A valve spindle passes out through a stainless cover and carries a crank on its end. This part is the spindle's bearing, outside the paste seal.

- Spindle: polished stainless, 17.92 mm. Its 21.5 mm shoulder, chamfered to 20.3 mm, stands 0.1 mm off the bearing's inner end.
- Seat: a 22.00 mm bore in the cover, its last 28 mm free for the bearing, ending at a lip with a 19 mm hole.
- Crank: its middle is 8 mm beyond the bearing's outer end, and it is pushed sideways with up to 295 N.
- Thrust: paste pressure pushes the spindle outwards with up to 270 N.
- Motion: quarter turns, about twenty a minute.
- Conditions: no grease, as food is near; hot washing at 80 °C.

300 a year are wanted.

With no grease allowed, the bearing is acetal, which runs dry on polished steel and stands hot washing. It is turned from rod.

The crank overhangs, so the part uses the full 28 mm of the seat. The side load acts 22 mm from its middle, and the peak pressure is 295 / (18 × 28) + 6 × 6,490 / (18 × 28²) = 3.3 MPa. The same piece takes the thrust: the spindle's shoulder bears on its inner end with about 4 MPa, and the cover's lip backs the outer end.

It is 22.08 mm outside for a press fit, with a 0.5 mm lead-in at the end that enters first. The bore is turned to 18.08 mm and closes to about 18.00 when pressed in, 0.08 mm over the spindle. Acetal grows inwards when hot; an estimated 0.03 mm remains at 80 °C, which is to be tested.

CAD program (FreeCAD, mm):

```python
"""Rotor bush."""

import FreeCAD as App
import Part
from FreeCAD import Vector

LINER_D = 22
LINER_L = 28
SHAFT_D = 18

bore = SHAFT_D + 0.08
d = LINER_D + 0.08
length = LINER_L

body = Part.makeCylinder(d / 2, length)
top_edges = [e for e in body.Edges if e.BoundBox.ZMin > length / 2]
body = body.makeChamfer(0.5, top_edges)

result = body.cut(Part.makeCylinder(bore / 2, length + 2, Vector(0, 0, -1)))
Part.show(result)
```
